Half of a toy robot's right boot, on the side toward the other boot. From the seam: x toward the heel, z above the floor, d into this half.

- Outer half: seam outline x −49 to 42 at the sole, −6 to 19 at the top, z 63. Its 5.2 mm bosses enter 1 mm at (−32.4, 12) and (27, 21), and 7 mm at (6, 54.5). Screws 2.6 x 8 from this side.
- Axles 2 x 40 mm, centred on the seam: (−20, 7), (25, 7), (−9, 14.5). The first two carry rollers 14 x 14 mm.
- Pawl on the third: stop its corner at (−17.4, 18.1), d 4.3–7.
- Leg: 6 mm tenon on the high boss; 4 mm tongue below, x 4–8, down to z 45; post x 2–12.5, to d 8.2, entering from above.
- Toe window: 34 x 26 mm, 7 mm skirt, 5 x 1.2 mm end tabs, rising 34° from (−42, 20.4).
- The other boot passes beyond d 28.
- 67 N sideways at the sole.
- 200,000 yearly.

The leg joint matters most: a sideways push at the sole tries to prise the post out of the ankle. A column in this half ends 6 mm from the seam, so the high screw clamps the tenon against the outer half. A slot in a 1.4 mm shelf at z 46 holds the tongue, and a notch in the ankle's top fits the post with 0.1 mm of play. A tenon only 6 mm thick would miss the 67 N: it starts to yield at an estimated 35 to 50 N. So the leg's designer is asked for a tenon and tongue 9 mm thick, instead of the brief's 6 mm. Bending strength goes with thickness squared, so yield then starts at 2.25 times the load, about 79 to 112 N. The added 3 mm goes into the outer half, whose designer is asked to start the column 3 mm behind the seam and to cut a slot as deep in the shelf. This half takes the other 6 mm.

The axles sit in blind sockets, closed when the halves meet, so they need no clips. Each socket ends 20.35 mm from the seam, 0.35 beyond the pin, for its length tolerance. The columns round them start at 7.3 mm and leave each roller 0.3 mm at its end. The sole lies 1 mm above the floor, with openings for the rollers.

A short rib stops the pawl, and grooved ribs trap the window's tabs. Screw heads sink into wells on this hidden side. All of it draws along one line, so ABS is injection moulded with 1.4 mm walls and no slides.

The model, in CadQuery:

```python
"""Right boot inner. The seam lies at y = 0, and depth d runs toward -y."""

import math
import cadquery as cq

WALL = 1.4
RIB = 1.2
DRAFT = 1.2
SKIN_DRAFT = 2.5
PLAY = 0.2  # between mouldings that nest or run on each other
LEAD = 0.4  # lead-in at the mouth of a bore or socket
BIG = (4.9, 2.9, 5.2)  # head, clear, boss: torso, helmet and boots
SEAT = 1.5  # plastic under a screw's head
SPIGOT = 1.0  # each boss enters the other half by this much, and locates it
TAB = 1.2
TAB_WIDE = 5
BOOT_X = 28
BOOT = [(-1, -47.4, 41, 23, 4.1), (12, -46.4, 40, 23, 4.1), (20, -43.6, 38.5, 22.4, 3.8), (26, -39, 36, 21.4, 3.5), (31, -31, 33.5, 20.2, 3.2), (35, -22, 31, 18.8, 3.1), (40, -15, 28.5, 16.6, 3), (45, -9.5, 25, 13.4, 2.9), (48, -2, 21.5, 9, 2.8)]
SOLE_Z = 1.0
ANKLE_IN = [(40, -10, 22, 13.8, 3), (52, -8, 20.4, 12.4, 3), (63.2, -6, 19, 11, 3)]
WELT = [(-55, -3), (50, -3), (50, 25), (30, 25), (22, 12.6), (-26, 14.4), (-31, 20.2), (-55, 20.2)]
TOE_BAND = [(-55, -0.5), (-10.4, -0.5), (-12, 9.8), (-55, 9.8)]
INSTEP = [(-26, 42), (-19.4, 33.4), (1, 18), (19, 18), (40, 36), (40, 54), (-26, 54)]
INNER_RINGS = [(5, 17, 11, 26.2, 1)]  # x, z, diameter, depth, lean
TOE_AT, TOE_SLOPE = (-42, 20.4), 34  # the plane that the toe window is cut square to
TOE_WINDOW = [(0, 0.6), [(8, 1.4)], (13.6, 4), [(16.8, 14)], (16.2, 24.4), (13.8, 25.8), (0, 26.2)]
TOE_SKIRT = 7
BOOT_SCREWS = [(-32.4, 12), (27, 21)]
PIN_D = 2
PIN_END = 0.35
LEG_X, POST_Y, POST_WIDE, POST_FRONT = 25, 6, 10.4, 2  # POST_Y: the screw in the boot's neck
POST_REAR = 12.5
TENON_Z = 54.5
TONGUE_WIDE, TONGUE_Z = 4, 46  # the tenon ends in a tongue, which a shelf in the boot holds
ROLLER_D = 14
ROLLER_LONG = 14
ROLLER_Y = (-20, 25)
PAWL_AT = (11, 7.5)
PAWL_BACK, PAWL_LIFT = (9, 1.8), 12  # this corner of the pawl meets a rib in the boot after so many degrees; a tooth lifts it by 5
AXLE_LONG = 40  # ISO 2338


def tan(degrees):
    return math.tan(math.radians(degrees))


def section(z, x0, x1, deep, full, steep):
    """One D-shaped section of a half body; its flanks lean in by the draft."""
    turns = [k * math.pi / 240 for k in range(241)]
    unit = [(math.copysign(abs(math.cos(t)) ** (2 / full), math.cos(t)), abs(math.sin(t)) ** (2 / full) if 0 < k < 240 else 0) for k, t in enumerate(turns)]
    run = [0]
    for a, b in zip(unit, unit[1:]):
        run.append(run[-1] + math.dist(a, b))
    inner = []
    for k in range(1, 10):
        s = run[-1] * k / 10
        i = max(j for j, r in enumerate(run) if r <= s)
        inner.append([a + (b - a) * (s - run[i]) / (run[i + 1] - run[i]) for a, b in zip(unit[i], unit[i + 1])])
    unit = [unit[0], *inner, unit[-1]]
    half = (x1 - x0) / 2
    lean = min(tan(SKIN_DRAFT) * steep * deep, 0.4 * half)
    points = [cq.Vector(x0 + half + (half - lean * v) * u, -deep * v, z) for u, v in unit]
    ways = [cq.Vector(-lean, way * deep, 0) * (run[-1] / 10) for way in (-1, 1)]
    return cq.Wire.assembleEdges([cq.Edge.makeSpline(points, tangents=ways, parameters=list(range(11)), scale=False), cq.Edge.makeLine(points[-1], points[0])])


def even(rows):
    """Rows at even steps, on curves that pass through the given ones and never overshoot them."""
    steps = [math.hypot(b[0] - a[0], max(abs(v - u) for u, v in zip(a[1:4], b[1:4]))) for a, b in zip(rows, rows[1:])]
    rates = [[(v - u) / h for u, v in zip(a, b)] for a, b, h in zip(rows, rows[1:], steps)]
    slopes = [rates[0], *([2 * p * q / (p + q) if p * q > 0 else 0 for p, q in zip(a, b)] for a, b in zip(rates, rates[1:])), rates[-1]]
    out, count = [], 2 * len(rows) - 1
    for i in range(count):
        s, k = i * sum(steps) / (count - 1), 0
        while k < len(steps) - 1 and s > steps[k]:
            s, k = s - steps[k], k + 1
        t, h = s / steps[k], steps[k]
        out.append([(1 + 2 * t) * (1 - t) ** 2 * a + t * (1 - t) ** 2 * h * p + t * t * (3 - 2 * t) * b + t * t * (t - 1) * h * q for a, b, p, q in zip(rows[k], rows[k + 1], slopes[k], slopes[k + 1])])
    return out


def body(rows, grow=0.0):
    """A smooth half body through rows, grown all round (or shrunk: the room inside a wall)."""
    rows = even(rows)
    near = [(rows[max(k - 1, 0)], rows[min(k + 1, len(rows) - 1)]) for k in range(len(rows))]
    wires = []
    for (z, x0, x1, deep, full), (a, b) in zip(rows, near):
        dz, slopes = b[0] - a[0], [a[1] - b[1], b[2] - a[2], b[3] - a[3]]
        rise = -grow * math.sin(math.atan2(sum(slopes) + slopes[2], 4 * dz))
        left, right, out = (grow * math.hypot(1, s / dz) + rise * s / dz if abs(s) < 2.5 * dz else grow * 0.3 for s in slopes)
        steep = min(math.hypot(1, max(abs(slopes[0]), abs(slopes[1])) / dz), 3)
        wires.append(section(z + rise, x0 - left, x1 + right, max(deep + out, deep / 2), full, steep))
    return cq.Solid.makeLoft(wires)


def depth(shape, x, z):
    """How far a half body reaches from its parting face at x, z."""
    line = cq.Edge.makeLine(cq.Vector(x, 5, z), cq.Vector(x, -70, z))
    return max((-v.Y for v in line.intersect(shape).Vertices()), default=0)


def other_side(outline):
    return [[(-x, z) for x, z in p[::-1]] if isinstance(p, list) else (-p[0], p[1]) for p in outline[::-1]]


def whole(half):
    """A symmetric outline from its right half, which begins and ends on x = 0."""
    points = half + other_side(half)[1:-1]
    for k in (len(half) - 1, 0):
        before, after = points[k - 1], points[k + 1]
        if isinstance(after, list):  # one curve runs through the middle
            joined = before + [points[k]] + after
            points = points[:k - 1] + [joined] + points[k + 2:] if k else points[2:-1] + [joined]
        elif after[1] == points[k][1]:
            points = points[:k] + points[k + 1:]
    return points


def traced(outline, inset, step=None):
    """Each side of an outline as a list of points, moved inward by inset."""
    corners = [k for k, p in enumerate(outline) if not isinstance(p, list)]
    sides = []
    for k, end in zip(corners, corners[1:] + corners[:1]):
        between = outline[(k + 1) % len(outline)]
        points = [cq.Vector(*p) for p in [outline[k], *(between if isinstance(between, list) else []), outline[end]]]
        edge = cq.Edge.makeSpline(points) if len(points) > 2 else cq.Edge.makeLine(*points)
        count = max(2, round(edge.Length() / step)) if step else 2 * len(points) - 3
        side = []
        for i in range(count + 1):
            way = edge.tangentAt(i / count)
            side.append((edge.positionAt(i / count), cq.Vector(-way.y, way.x, 0)))
        sides.append(side)
    loop = [p for side in sides for p, _ in side]
    inset *= math.copysign(1, sum(a.cross(b).z for a, b in zip(loop, loop[1:] + loop[:1])))
    mitres = [(a[-1][1] + b[0][1]) * (1 / (1 + a[-1][1].dot(b[0][1]))) for a, b in zip(sides[-1:] + sides, sides)]
    out = []
    for side, first, last in zip(sides, mitres, mitres[1:] + mitres[:1]):
        shares = [i / (len(side) - 1) for i in range(len(side))]
        out.append([p + (n + (first - side[0][1]) * (1 - t) + (last - side[-1][1]) * t) * inset for (p, n), t in zip(side, shares)])
    return out


def ring(sides, deep):
    """A closed wire over traced sides, at a depth or on a function of x and z."""
    lifted = [[cq.Vector(p.x, -(deep(p.x, p.y) if callable(deep) else deep), p.y) for p in side] for side in sides]
    return cq.Wire.assembleEdges([cq.Edge.makeSpline(s, parameters=list(range(len(s)))) if len(s) > 2 else cq.Edge.makeLine(*s) for s in lifted])


def prism(outline, start, end, inset=0.0, draft=DRAFT):
    """An outline drawn from one depth to another; it has its size less inset at the start, and narrows by the draft."""
    return cq.Solid.makeLoft([ring(traced(outline, inset), start), ring(traced(outline, inset + abs(end - start) * tan(draft)), end)], True)


def raised(base, top, outline, bevel=0.7):
    """A plate that stands on the body base and reaches the body top, with bevelled edges."""
    foot, crown = traced(outline, -0.15, 2.5), traced(outline, bevel, 2.5)
    tower = cq.Solid.makeLoft([ring(foot, -3), ring(foot, lambda x, z: depth(base, x, z) - 0.4), ring(crown, lambda x, z: depth(top, x, z) + 0.25), ring(crown, 70)], True)
    return top.intersect(tower)


def box(x0, x1, z0, z1):
    return [(x0, z0), (x1, z0), (x1, z1), (x0, z1)]


def facing(x, z, deep=0.0, lean=0.0):
    return cq.Location((x, -deep, z), (1, 0, 0), 90 - lean)


def cone(x, z, d, start, end, draft=0.8):
    """A round post or hole along the pull, d across at the start; it narrows by the draft (or widens, if that is negative)."""
    long = end - start
    return cq.Solid.makeCone(d / 2, d / 2 - long * tan(draft), long).moved(facing(x, z, start))


def turned(profile, at):
    """A solid of revolution about the location's z from (radius, height) points."""
    return cq.Workplane("XZ").polyline(profile).close().revolve(360, (0, 0, 0), (0, 1, 0)).val().moved(at)


def socket(x, z, d, mouth, floor, draft=0.55, lead=LEAD):
    """A blind hole for a pin's end, d across at its floor, with a lead-in at its mouth."""
    r = d / 2 + (floor - mouth - lead) * tan(draft)
    return turned([(0, mouth - 1), (r + lead, mouth - 1), (r + lead, mouth), (r, mouth + lead), (d / 2, floor), (0, floor)], facing(x, z))


def rib(outline, start=-1):
    """A rib that runs from a depth to the wall behind it, and thickens on its way."""
    return prism(outline, start, 56, 0, -0.55)


def fixings(skin, sites, screw, reach=0.0):
    """Screw columns: a sunk seat for each head, and a recess for the other half's spigot.
    reach moves the face where they meet into the head's half."""
    head, clear, boss = screw
    posts, windows, notches = [], [], []
    for x, z in sites:
        deep = depth(skin, x, z)
        posts.append(cone(x, z, head + 2.8, reach or -1, deep + 6, -0.7))
        windows.append(cone(x, z, head + 0.5, reach + SPIGOT + SEAT, deep + 8, -0.7))
        notches.append(turned([(0, -1), (boss / 2 + 0.1 + LEAD, -1), (boss / 2 + 0.1 + LEAD, 0), (boss / 2 + 0.1, LEAD), (boss / 2 + 0.1, SPIGOT), (clear / 2, SPIGOT), (clear / 2, SPIGOT + SEAT + 0.5), (0, SPIGOT + SEAT + 0.5)], facing(x, z, reach)))
    return posts, windows, notches


TOE = cq.Location((TOE_AT[0], 0, TOE_AT[1]), (0, 1, 0), -TOE_SLOPE)
LYING = cq.Location((0, 0, 0), (0, 0, 1), -90) * cq.Location((0, 0, 0), (1, 0, 0), -90)  # lays an outline's z along x, and its depth up
POST_IN = BOOT_X - LEG_X  # the post stands this far inside the boot's seam
TENON_REACH = 2 * POST_IN  # its tenon is clamped between two columns: the inner half's starts this far from the seam
AXLES = [(ROLLER_Y[0], ROLLER_D / 2), (ROLLER_Y[1], ROLLER_D / 2), (ROLLER_Y[0] + PAWL_AT[0], ROLLER_D / 2 + PAWL_AT[1])]
PAWL_TIP = (cq.Location((0, 0, 0), (0, 0, 1), -PAWL_LIFT) * cq.Location((-PAWL_BACK[0], PAWL_BACK[1], 0))).toTuple()[0]
PAWL_STOP = (AXLES[2][0] + PAWL_TIP[0], AXLES[2][1] + PAWL_TIP[1] + (ROLLER_LONG / 2 - 3) * tan(0.55))  # underside of the rib


def sole(grow):
    return prism(box(-60, 50, SOLE_Z, ANKLE_IN[-1][0] - 0.2), -1, 35, -grow, 0.8)


boot = body(BOOT)
faces = [(facing(x, z, deep, lean), d / 2, tan(lean + 3)) for x, z, d, deep, lean in INNER_RINGS]

skin = (
    cq.Workplane(obj=boot)
    .union(raised(boot, body(BOOT, 1.1), WELT, 0.8))
    .union(body(BOOT, 2).intersect(prism(TOE_BAND, -1, 35)))
    .union(raised(boot, body(BOOT, 0.8), INSTEP, 0.6))
)
for face, r, flare in faces:
    skin = skin.union(turned([(0, -0.8), (r - 2.2, -0.8), (r - 1.7, 0), (r - 0.4, 0), (r - 0.4 + 1.8 * flare, -1.8), (r * 1.2, -1.9), (r * 1.2 + 8 * flare, -10), (0, -10)], face))
skin = skin.union(body(ANKLE_IN)).intersect(sole(0)).val()

hollow = cq.Workplane(obj=body(BOOT[:-1], -WALL).intersect(prism(box(-60, 50, -5, BOOT[-2][0] - WALL), -1, 35))).union(body(ANKLE_IN, -WALL))
for face, r, flare in faces:
    hollow = hollow.union(turned([(0, -2.6), (r - 1.8, -2.6), (r - 1.8 + 10 * flare, -12.6), (0, -12.6)], face))
hollow = hollow.intersect(sole(-WALL)).val()

posts, windows, notches = (a + b for a, b in zip(fixings(skin, BOOT_SCREWS, BIG), fixings(skin, [(POST_Y, TENON_Z)], BIG, TENON_REACH)))

ends = TOE_WINDOW[0][1] - 0.5 - RIB, TOE_WINDOW[-1][1] + 0.5
posts += [cone(x, z, PIN_D + 2.8, ROLLER_LONG / 2 + 0.3, 30, -0.7) for x, z in AXLES]
posts += [rib(box(x, x + RIB, -TOE_SKIRT - 1.5, 6)).moved(TOE) for x in ends]
posts += [rib(box(PAWL_STOP[0] - 2, PAWL_STOP[0] + 2, PAWL_STOP[1], PAWL_STOP[1] + RIB), 3), rib(box(-14, 26, TONGUE_Z, TONGUE_Z + WALL))]

notches += [socket(x, z, PIN_D + 0.02, ROLLER_LONG / 2 + 0.3, AXLE_LONG / 2 + PIN_END) for x, z in AXLES]
notches += [prism(box(y - 6.6, y + 6.6, -1, 4), -1, ROLLER_LONG / 2 + 0.3) for y in ROLLER_Y]
notches += [
    prism(whole(TOE_WINDOW), -TOE_SKIRT, 6, -0.25, 0.8).moved(TOE * LYING),  # the toe window's outline, drawn square to its plane
    prism(box(ends[0] - 1.2, ends[1] + 2.5, -TOE_SKIRT - 0.1, TAB - TOE_SKIRT + 0.1), -1, TAB_WIDE / 2 + PLAY).moved(TOE),
]
notches += [prism(box(POST_FRONT - 0.1, POST_REAR + 0.1, 60, 66), -1, POST_WIDE / 2 + 0.1 + POST_IN, 0, 0)]
notches += [prism(box(POST_Y - TONGUE_WIDE / 2, POST_Y + TONGUE_WIDE / 2, TONGUE_Z - 1, TONGUE_Z + 3), TENON_REACH + 0.05, -1, -0.04, -1.5)]

# columns, ribs and bosses stand in the hollow
room = hollow.cut(*posts).clean()
shell = skin.cut(*windows).clean().cut(room).clean().cut(*notches).clean()

result = cq.Workplane(obj=shell)
```
